One hand lever clamps an enrober's air nozzle at any height along a slot in the cabinet wall. The part to design is the tension member between that lever and a nut behind the wall. Distances are from the wall's front face.
- The nut is brass, threaded M8, and lies from 0.3 to 12.3 mm behind the face. It slides with the nozzle and doesn't turn.
- The lever seats 413 mm in front of the face. Its M8 thread is 14 mm deep.
- Between them the part passes through a tube of 10 mm bore.
- The lever is 63 mm long and is pulled with up to 80 N.
- The pull has to keep a 50 mm disc flat on the wall against 25 N m from the nozzle and a hand leaning on it.
- It must not unscrew from the nut when the lever is loosened.
- 40 a year; exposed to chocolate and wash water.

The pull needed is 25 N m / 0.025 m = 1.0 kN, or the disc would tip on its edge. The lever gives more: 80 N × 63 mm is 5 N m, and 5 / (0.2 × 0.008 m) makes about 3.1 kN. On the M8 thread's 36.6 mm² that is 85 MPa, well below the 210 MPa or so at which annealed 304 yields.

So plain 8 mm bright bar in stainless 304 will do, with M8 cut on both ends. It needs no shoulder and slides through the 10 mm tube from either side.

The length is 436 mm. At the back the rod fills the brass nut almost to its rear face, with 11.7 mm of thread engaged. In front it enters the lever by 11 mm and leaves 3 mm for tightening. Each thread is 16 mm long, so it doesn't run out before the lever is tight.

Thread locker holds the rod in the nut, so only the lever turns.

The part in FreeCAD (millimetres):

```python
"""Draw rod. z = 0 is its rear end, 12 mm behind the wall's front face; z runs toward the lever."""

import FreeCAD as App
import Part
from FreeCAD import Vector

SHEET = 2
CAB_X = 180
WALL_BACK = CAB_X - SHEET
NOZZLE_X = (290, 588)
DRAW_ROD_D = 8

NOZZLE_TUBE_END = NOZZLE_X[1] + SHEET + 3
DRAW_ROD_L = NOZZLE_TUBE_END - WALL_BACK + 21
d = DRAW_ROD_D
length = DRAW_ROD_L
edge = 0.8

pin = Part.makeCylinder(d / 2, length)
pin = pin.makeChamfer(edge, [e for e in pin.Edges if isinstance(e.Curve, Part.Circle)])

result = pin
Part.show(result)
```
